Please design the rib that supports the foam hide of a display dinosaur just ahead of its hips.

The foam's hollow is twelve-sided there. Its corners, as distance from the middle and height above the ground in mm, the same left and right, are: 85/712, 232/848, 317/1084, 312/1325, 223/1500 and 84/1611. The rib is glued to the foam along back and belly, and should press lightly into it.

An 8 mm cross-bar at a height of 1,104 is welded to the rib's front. A 16 mm tube, 350 mm long, crosses behind it at a height of 1,538. These two hold it. About 4 kg of skin hangs on it.

24 a year; damp air, no direct rain.

The rib has to follow a twelve-sided hollow, so I bend one closed hoop from 8 mm round bar in S235, with a bend at each corner. Its middle line lies 3 mm inside the hollow's, which sinks the bar 1 mm into the foam for the glue.

The bends have a radius of 16 mm on the bar's middle line, twice its diameter, and all lie in one plane. The hoop is about 635 mm wide and 900 mm high, from some 2.45 m of bar. Its ends meet in the middle of the belly with a gap of 0.8 mm.

Between cross-bar and tube each side spans about 430 mm. With 20 N in the middle that is 2.2 N·m, or 43 MPa. The hoop is painted after welding.

CAD program (OpenSCAD, mm):

```openscad
// Trunk hoop D. Its origin is the middle of the bar's left end, at the belly: 715 mm above the ground and 0.4 mm left of the dinosaur's middle. x points to its left, y to its tail, z up.

$fn = 96;

// The trunk's section at the hoop: half width, bottom, widest line, top, fullness above, fullness below
half = 362;
bottom = 660;
mid = 1220;
top = 1665;
above = 1.8;
below = 2.0;

TRUNK_WALL = 34;
TRUNK_SIDES = 12;
TRUNK_BAR = 8;
bend_radius = 2 * TRUNK_BAR;
bend_steps = 8;

// Point [x, z] of the trunk's section, a wall inside it. A turn of 0 is the +x side, 0.25 the +z side.
function outline(turn, wall = 0) =
    let (
        across = cos(turn * 360),
        up = sin(turn * 360),
        high = up > 0 ? top - mid : mid - bottom,
        full = up > 0 ? above : below,
        reach = pow(pow(abs(across), full) + pow(abs(up), full), -1 / full)
    )
    [(half - wall) * reach * across, mid + (high - wall) * reach * up];

// The corners of the hollow, a wall inside the skin, from the lowest one round.
function corners_at(sides, wall) =
    [for (k = [0 : sides - 1]) outline((k + 0.5) / sides - 0.25, wall)];

function heading(from, to) = atan2(to[1] - from[1], to[0] - from[0]);

// Stations [x, z, heading] of the bend at a corner.
function bend(before, corner, after, radius) =
    let (
        coming = heading(before, corner),
        angle = (heading(corner, after) - coming + 360) % 360,
        start = corner - radius * tan(angle / 2) * [cos(coming), sin(coming)],
        centre = start + radius * [-sin(coming), cos(coming)]
    )
    [for (i = [0 : bend_steps])
        let (a = coming + angle * i / bend_steps)
        [centre[0] + radius * sin(a), centre[1] - radius * cos(a), a]];

// Straights and arcs along the points, with a bend at each corner.
function centre_line(points, radius) =
    let (last = len(points) - 1)
    [
        [points[0][0], points[0][1], heading(points[0], points[1])],
        for (i = [1 : last - 1]) each bend(points[i - 1], points[i], points[i + 1], radius),
        [points[last][0], points[last][1], heading(points[last - 1], points[last])]
    ];

// A round bar along the stations of a line in the xz plane.
module bar(line, d) {
    n = $fn;
    rings = len(line);
    skin = [
        for (s = line, j = [0 : n - 1])
            let (out = d / 2 * cos(j * 360 / n))
            [s[0] + out * sin(s[2]), d / 2 * sin(j * 360 / n), s[1] - out * cos(s[2])]
    ];
    sides = [
        for (i = [0 : rings - 2], j = [0 : n - 1])
            let (a = i * n + j, b = i * n + (j + 1) % n)
            each [[b, a, a + n], [b, a + n, b + n]]
    ];
    ends = [
        [for (j = [0 : n - 1]) j],
        [for (j = [n - 1 : -1 : 0]) (rings - 1) * n + j]
    ];
    polyhedron(points = skin, faces = concat(sides, ends), convexity = 4);
}

// A bar hoop that lies against the inside of the foam; its ends meet at the bottom.
corners = corners_at(TRUNK_SIDES, TRUNK_WALL + TRUNK_BAR / 2 - 1);
origin = [0.4, corners[0][1]];
points = [
    [0, 0],
    for (p = corners) p - origin,
    [-0.8, 0]
];

bar(centre_line(points, bend_radius), TRUNK_BAR);
```
